- The body-side half of a toy robot's hollow right arm, which is posed by hand and turns all round.
- Datum: shoulder axis at (0, 0) in the arm's parting plane; forward is −u, up is +v.
- The outer half sets the outline: elbow at (0.5, −12.4), forearm at (−9, −17.5), hand at (−17, −21.1). Its rim is rolled over this half's edge and has room for 0.25 mm sheet up to 1.15 mm outside the foot of the arm's wall.
- The body's side is flat and lies 4 mm inboard of the parting plane at the shoulder. A seam there stands 0.4 mm proud beyond 5.6 mm from the axis. The arm leans out from the body by 4°.
- Pivot: a 3 mm eyelet square to the body. A 6.4 mm spring washer inside the arm presses this half on the body with 3 N.
- Yearly need: 100,000.

The arm leans, but its shoulder has to lie flat on the body. So I tilt the shoulder boss by 4° within the pressing and pierce its 3.1 mm eyelet hole square to the tilted face. The boss is 4 mm high with 12° of draft, which reaches the body. It is 11 mm across its foot, so it stands within the arm's 11.2 mm end and clear of the flange, and it leaves a 7.7 mm flat inside for the 6.4 mm washer.

The rest is a shallow draw in 0.25 mm DC01 sheet, 2.8 mm deep with walls at 10° and a 1 mm edge radius. Low bosses at elbow and forearm add 1 mm of relief. At the elbow the lean gives 12.4 × sin 4° = 0.9 mm, so the gap to the body is 4 + 0.9 − 3.8 = 1.1 mm, and the arm passes the proud seam.

A flange runs 1.0 mm out all round, and its outer 0.6 mm is flat for the rim to roll over. It leaves 0.15 mm inside the outer half's rim, so the halves drop together before the rim is rolled. The outline is arcs and tangents, with no sharp corner to tear. The section needs the same care: if the wall met the flange, or the shoulder boss the arm's face, with no radius, the sheet would tear there in the draw. So both corners have a radius of 0.5 mm on the skin and 0.75 mm inside the arm, drawn at 1 mm first and then struck down to size.

CAD program (CadQuery, mm):

```python
"""Right inner arm."""

import math
import cadquery as cq

TIN = 0.25  # sheet thickness
ARM_SPLAY = 4  # the arms stand out from the body
ELBOW, FOREARM, HAND = (0.5, -12.4), (-9, -17.5), (-17, -21.1)
FOREARM_R, NOTCH_R = 5, 2
ARM_WALL = [(0, 0, 5.6), (-9.7, -6.4, -4.8), (*FOREARM, FOREARM_R), (-15.9, -15, -NOTCH_R), (*HAND, 3.9),
            (-11.9, -24.5, -NOTCH_R), (*FOREARM, FOREARM_R), (*ELBOW, 5.1)]
RIM_W = 1.4
HEM_PLAY = 0.15
ARM_RISE, ARM_DRAFT, ARM_EDGE = 2.8, 10, 1
ROOT_R = 0.5  # on the skin, where the wall meets the flange and the shoulder boss meets the arm's face
SHOULDER_D = 11  # within the arm's wall, so that the flange's radius runs round unbroken
SHOULDER_DRAFT = 12
SHOULDER_IN = 4
BOSSES = [(ELBOW, 7.2, 1), (FOREARM, 7, 1), (HAND, 4.8, 0.3)]  # place, diameter, rise
DIMPLE_D, DIMPLE_DEPTH = 3.4, 0.3
EYELET_D = 3
EYELET_HOLE_D = EYELET_D + 0.1


def polar(r, angle):
    return r * math.cos(math.radians(angle)), r * math.sin(math.radians(angle))


def arm_outline(grow, z):
    """The arm's outline of arcs and tangents, grown outward from the foot of its wall."""
    rings = [(x, y, r + grow) for x, y, r in ARM_WALL]
    runs = []
    for (px, py, r), (qx, qy, s) in zip(rings, rings[1:] + rings[:1]):
        way = math.atan2(qy - py, qx - px) + math.asin((r - s) / math.hypot(qx - px, qy - py))
        out_x, out_y = math.sin(way), -math.cos(way)
        runs.append(((px + out_x * r, py + out_y * r), (qx + out_x * s, qy + out_y * s)))
    outline = cq.Workplane("XY", origin=(0, 0, z)).moveTo(*runs[0][0])
    for (_, b), (c, _) in zip(runs, runs[1:] + runs[:1]):
        outline = outline.lineTo(*b).tangentArcPoint(c, relative=False)
    return outline.close()


def shoulder_boss(rise, wall):
    slope, foot = math.tan(math.radians(SHOULDER_DRAFT)), SHOULDER_D / 2 - wall
    return (
        cq.Workplane("XZ")
        .polyline([(0, -1.5), (foot + 1.5 * slope, -1.5), (foot - (rise - wall) * slope, rise - wall), (0, rise - wall)])
        .close()
        .revolve(360, (0, 0, 0), (0, 1, 0))
        .faces(">Z").edges().fillet(ARM_EDGE - wall)
    )


def low_boss(d, rise):
    """A low boss on z = 0; the large ones have a dimple."""
    crown = [(0, rise - DIMPLE_DEPTH), (DIMPLE_D / 2, rise)] if rise > DIMPLE_DEPTH else [(0, rise)]
    tangents = [(1, 0)] * len(crown) + [polar(1, -35 if rise > DIMPLE_DEPTH else -15)]
    return (
        cq.Workplane("XZ")
        .spline(crown + [(d / 2, 0)], tangents=tangents)
        .lineTo(d / 2, -1)
        .lineTo(0, -1)
        .close()
        .revolve(360, (0, 0, 0), (0, 1, 0))
    )


def arm_body(wall):
    """All that lies wall inside the skin of an arm half, above its flange."""
    lean = math.tan(math.radians(ARM_DRAFT))
    body = (
        arm_outline(lean - wall, -1)
        .extrude(ARM_RISE + 1 - wall, taper=ARM_DRAFT)
        .faces(">Z").edges().fillet(ARM_EDGE - wall)
    )
    # The boss's seam is turned up, away from the joints in the arm's round edge
    body = body.union(
        shoulder_boss(SHOULDER_IN, wall)
        .rotate((0, 0, 0), (0, 0, 1), 90)
        .rotate((0, 0, 0), (1, 0, 0), -ARM_SPLAY)
    )
    # Radius at the boss's root; it runs on all round from the edge on the arm's face
    root = cq.Vector(0, -SHOULDER_D / 2, ARM_RISE)
    body = body.edges().sort(lambda e: (e.positionAt(0.5) - root).Length)[0].fillet(ROOT_R + wall)
    for at, d, rise in BOSSES:
        body = body.union(low_boss(d, rise).translate((*at, ARM_RISE - wall)))
    below = cq.Workplane("XY", origin=(0, 0, -TIN / 2)).rect(100, 100).extrude(-10)
    return body.cut(below)


part = (
    arm_outline(RIM_W - TIN - HEM_PLAY, -TIN / 2)
    .extrude(TIN)
    .union(arm_body(0))
    .cut(arm_body(TIN))
)
# Radius between wall and flange, on the flange's upper face and then on its lower one
for k, r in ((1, ROOT_R), (0, ROOT_R + TIN)):
    flange = part.faces("|Z").sort(lambda f: f.Center().z)[k].val()
    part = part.newObject(flange.innerWires()[0].Edges()).fillet(r)
# Hole for the eyelet
part = part.cut(
    cq.Workplane("XY")
    .circle(EYELET_HOLE_D / 2)
    .extrude(2 * SHOULDER_IN)
    .rotate((0, 0, 0), (1, 0, 0), -ARM_SPLAY)
)

result = part
```
